Cables pass under a turning shaft inside a robot and must never rise into it. The guard stands on a flat aluminium plate; distances are from the robot's middle along the shaft, heights from the plate.
- Shaft: axis 30 mm high. Its couplings are 30 mm in diameter, except for a 45 mm one from 92 to 108 mm. A coupling disc from 81 to 92 mm comes out sideways when a hub is slid back, which opens the shaft there.
- The shaft drives the screws of a lift, and the lift's only brake is at the robot's middle.
- A gear case ends at 30 mm.
- Cables: one flat layer, up to 9 mm high, from 32 to 87 mm, running square to the shaft.
- The plate has two M4 threads at 102 mm, 26 mm to each side of the shaft.
- The plate is 84 mm long in the cables' direction.
- Cables must go in without unplugging them.
- Four robots are built in most weeks: 400 guards a year.

There are 15 mm between the plate and the 30 mm couplings, and the cables take up to 9 of them. A thin sheet roof fits: 1.5 mm steel with its underside at 10.5 mm and its top at 12, which leaves 3 mm below the couplings.

The 45 mm coupling comes down to 7.5 mm, too low for a roof. So the sheet steps down at 89.5 mm, before that coupling begins, and only a flat 1.5 mm foot runs on beneath it. The two screws stand 26 mm to the sides, clear of the coupling's 22.5 mm radius.

The roof's other end, at 31 mm, is free. The shaft lies over the cables' place, so they can't be laid in from above while it is whole. First the lift is lowered fully or propped, because the brake can't hold the screws beyond an open coupling. With the guard unscrewed, a hub slid back and the coupling disc taken out, each cable goes down through the 11 mm gap with both ends still plugged in. Then the disc and hub go back, with both shaft ends at the angle they had, or the lift's two sides lose step. Last, the guard slides in along the cables, between them and the couplings. It is 72 mm long, so it covers the couplings' full width and stays on the plate. Laser cutting and two bends make it, and zinc plating keeps rust off.

CAD program (build123d, mm):

```python
"""Cable guard. Holds the cables down on the plate, clear of the shaft."""

from build123d import *

GUARD_X, GUARD_L, GUARD_H, GUARD_T = (31, 89.5, 112), 72, 12, 1.5  # over the cables, under a cross shaft: tip, step and heel
GUARD_SCREWS = ((102, 26), (102, -26))
CLEAR = {3: 3.4, 4: 4.5, 5: 5.5, 6: 6.6, 8: 9, 10: 11}


def outline(points, mode=Mode.ADD):
    """A polygon that faces up, whichever way its points run."""
    area = sum(a[0] * b[1] - a[1] * b[0] for a, b in zip(points, [*points[1:], points[0]]))
    return Polygon(*(points if area > 0 else points[::-1]), align=None, mode=mode)


def folded(points, thickness, radius):
    """Section of bent sheet: points run along its outside, and the metal lies to their left."""
    path = [Vector(p) for p in points]
    ways = [(b - a).normalized() for a, b in zip(path, path[1:])]
    left = [Vector(-w.Y, w.X) for w in [ways[0], *ways, ways[-1]]]
    other = [p + (m + n) * (thickness / (1 + m.dot(n))) for p, m, n in zip(path, left, left[1:])]
    with BuildSketch() as section:
        outline([(p.X, p.Y) for p in path + other[::-1]])
        for p, q, a, b in zip(path[1:], other[1:], ways, ways[1:]):
            outer, inner = (p, q) if a.cross(b).Z > 0 else (q, p)
            fillet(section.vertices().sort_by_distance(outer)[0], radius + thickness)
            fillet(section.vertices().sort_by_distance(inner)[0], radius)
    return section.sketch


(tip, step, heel), t = GUARD_X, GUARD_T
with BuildPart() as guard:
    with BuildSketch(Plane.XZ):
        add(folded([(heel, t), (step, t), (step, GUARD_H), (tip, GUARD_H)], t, t))
    extrude(amount=GUARD_L / 2, both=True)
    with Locations(*[(x, y, t) for x, y in GUARD_SCREWS]):
        Hole(CLEAR[4] / 2, t)

result = guard.part
```
